Design the flat top of a welded vacuum glove box, which closes the gap between two side walls 584 mm apart, a back plate and a front plate that leans back 24°. Taking the box's front face and underside as datum, the back plate's upper edge is 492 mm up and its outer face 500 mm back, two upright ribs 35 mm wide stand on that face, 150 mm either side of the middle and up to 500 mm high, the box may be 500 mm high, and the leaning plate is 8 mm thick, its outer face reaching 124.7 mm back at that height, with its upper edge cut square; a 35 x 20 mm stiffening bar runs across under the top, centred 157 mm back. The top carries 0.1 MPa of outside air under full vacuum, its seams must be gas tight, its bare inside is wiped with water and 70% ethanol, never bleach, and 200 are needed a year.

This is a plain 304 plate, laser cut, 584 mm wide and 8 mm thick. Between the slope and the back it spans about 362 mm. The bar stiffens its front, so as a clamped plate it sees 0.47 x 0.1 x 362² / 8² = 96 MPa, against a proof stress of about 210. At 6 mm it would be 171, which leaves little for weld distortion.

It lies on top of the back plate and ends flush with its outer face, so that seam is open to the torch from outside, but for 35 mm behind each of the two ribs. There the weld along the inside must close it, laid while the front of the box is still open.

The front edge is milled to a 24° bevel, and the plate measures 370 mm deep underneath and 367 on top. A square edge would touch the leaning plate only at that plate's upper corner and leave a gap of about 2 mm on the inside. Bevelled, the two lie face to face there, and above them the leaning plate's square edge leaves a vee for the weld.

The model, in FreeCAD:

```python
"""Roof. Its front edge is bevelled to the slope.
Y runs back from the box's front face; Z = 0 is the roof's underside, 492 over the box's."""

from math import cos, radians, tan

import FreeCAD as App
import Part
from FreeCAD import Vector

WIDTH, DEPTH, HEIGHT = 600, 500, 500
KNEE, SLOPE = 220, 24
WALL = 8
SPAN = WIDTH - 2 * WALL
RUN = (HEIGHT - KNEE) * tan(radians(SLOPE))
BROW = RUN + WALL / cos(radians(SLOPE))  # where the roof meets the back of the slope

x = -SPAN / 2
profile = Part.makePolygon([
    Vector(x, BROW - WALL * tan(radians(SLOPE)), 0),
    Vector(x, DEPTH, 0),
    Vector(x, DEPTH, WALL),
    Vector(x, BROW, WALL),
    Vector(x, BROW - WALL * tan(radians(SLOPE)), 0),
])
roof = Part.Face(profile).extrude(Vector(SPAN, 0, 0))

result = roof
Part.show(result)
```
